When a cleaning robot parks, its station sucks the dust out through the roller's mouth, at about 20 kPa below the room's pressure. This piece closes the gap between the robot's sole and the ramp. Heights count from the plane that the robot stands on. The flat sole lies 4 mm up and has an opening of 157 x 33.5 mm, which reaches from 21.5 mm ahead of the robot's centre to 12 mm behind it. The sole can float up about a hinge 54 mm ahead of that centre. In the opening turns a roller 152 mm long and 40 mm in diameter, which dips 1 mm below the plane; its axis lies 6 mm ahead of the centre. A rubber lip as long as the roller hangs at the opening's rear edge, down to 0.2 mm above the plane. The ramp has a recess for the piece, 180.2 x 62.2 mm and 1.2 mm deep, where it is glued in. The station's two guide rollers let the robot park up to 10 mm off to either side. On every visit two wet mop pads slide across it first; they can rise to 6 mm above the plane. It meets water, floor cleaner and grit, and 60,000 are needed a year.

The rim has to touch a sole 4 mm up, yet let mops ride over it. I press it from EPDM, which stands water and cleaner, in a mould parted at the flat back.

The crest stands 4.5 mm above the plane, so it overlaps the sole by 0.5 mm. That is also 1.5 mm less than the pads can rise. From the outer edge the top climbs 4.5 mm over 10 mm, about 24 degrees, so a pad slides up it and doesn't catch on a wall. The crest is a flat band 3 mm wide.

Solid rubber won't squash by the whole 0.5 mm: all round, that would take some 500 N even at 40 Shore A, and the suction presses the sole down with only 0.02 x 154 x 36 = 111 N. So the sole rides up on the front edge, and the rear edge, farther from the hinge, closes last. I choose 40 Shore A, and the rear edge still has to be tested for leaks.

The window is 154 x 36 mm, which leaves the roller and the lip 1 mm at each end, and the lip 1 mm behind. That is too little for a robot that can park 10 mm off to one side: past 1 mm the roller's end rubs on the rim, and past 1.5 mm the crest slips into the opening at one end and leaks. A longer window wouldn't help, as its crest would miss the sole. So I ask the designer of the station's guide brackets to make them 9 mm longer, which brings each guide roller 9 mm inward and leaves the robot no more than 10 - 9 = 1 mm a side. The window is drawn for that: at worst the roller's end comes up to the rim without pressing on it, and the crest still reaches 0.5 mm past the opening's end. The roller has nothing to spare then, so the brackets mustn't come out shorter. The base is 180 x 62 mm and fills the recess with 0.1 mm a side. Glue holds it down, and as it sits 1.2 mm deep in the ramp, a pad finds no edge to peel up.

The part in build123d (millimetres):

```python
"""Port seal, in the robot's frame: the origin lies under the robot's centre, on the plane that it stands on, and its front faces -y."""

from functools import cache
from math import atan2, cos, radians, tan
from build123d import *

WALL = 2
ROLLER_L = 152
TUNNEL_LOW = 6


def outline(*corners):
    """A closed outline through corners (u, v) or (u, v, radius), anticlockwise. Calling it with a distance grows it."""

    def edges(grow=0):
        arcs = []
        for a, b, c in zip((corners[-1], *corners), corners, (*corners[1:], corners[0])):
            into, out = (Vector(q[0] - p[0], q[1] - p[1]).normalized() for p, q in ((a, b), (b, c)))
            turn = atan2(into.cross(out).Z, into.dot(out))
            away = (Vector(into.Y, -into.X) + Vector(out.Y, -out.X)).normalized()
            at = Vector(b[0], b[1]) + away * (grow / cos(turn / 2))
            r = b[2] + grow * (1 if turn > 0 else -1) if len(b) > 2 and b[2] else 0
            leg, sag = r * abs(tan(turn / 2)), r * (1 / cos(turn / 2) - 1) * (1 if turn > 0 else -1)
            arcs.append((at - into * leg, at - away * sag, at + out * leg))
        return linked(arcs)

    return edges


def linked(arcs):
    edges = []
    for arc, following in zip(arcs, (*arcs[1:], arcs[0])):
        edges += [e for e in (arc, (arc[2], following[0])) if (e[0] - e[-1]).length > 1e-6]
    return edges


def rect(u0, u1, v0, v1, r=0):
    (u0, u1), (v0, v1) = sorted((u0, u1)), sorted((v0, v1))
    return outline((u0, v0, r), (u1, v0, r), (u1, v1, r), (u0, v1, r))


def sketch(shape, grow=0, flip=1):
    runs = [[Vector(p.X, flip * p.Y) for p in run[::flip]] for run in shape(grow)[::flip]]
    wire = Wire([Edge.make_three_point_arc(*run) if len(run) == 3 else Edge.make_line(*run) for run in runs])
    return Face(wire)


ALONG = {"x": (Plane.YZ, 1), "y": (Plane.XZ, -1), "z": (Plane.XY, 1)}


def prism(shape, start, end, draft=0, along="z", grow=0):
    """The outline extruded from start to end; it narrows by the draft in degrees, or widens if that is negative."""
    plane, way = ALONG[along]
    start, end = way * start, way * end
    if draft < 0:
        start, end, draft, grow = end, start, -draft, grow + abs(end - start) * tan(radians(-draft))
    face, reach = sketch(shape, grow, 1 if end > start else -1), (0, 0, abs(end - start))
    solid = Solid.extrude_taper(face, reach, draft) if draft else Solid.extrude(face, reach)
    return solid.moved(plane.location * Location((0, 0, start), (0 if end > start else 180, 0, 0)))


def put(*solids):
    add(list(solids))


def cut(*solids):
    add(list(solids), mode=Mode.SUBTRACT)


PORT_WINDOW, SEAL_WIDTH, SEAL_SUNK = (-ROLLER_L / 2 - 1, ROLLER_L / 2 + 1, -23, 13), 13, 1.2  # the port's seal, in the robot's frame; its recess lets the docked roller turn freely


@cache
def make_port_seal():  # sunk into the ramp and bevelled, so that the mops ride over it
    window, crest = rect(*PORT_WINDOW, 3), TUNNEL_LOW - WALL + 0.5
    with BuildPart() as seal:
        put(prism(window, -SEAL_SUNK, 0, grow=SEAL_WIDTH))
        loft([Pos(0, 0, z) * sketch(window, grow) for z, grow in ((0, SEAL_WIDTH), (crest, 3))], ruled=True)
        cut(prism(window, -SEAL_SUNK, crest))
    return seal.part


result = make_port_seal()
```
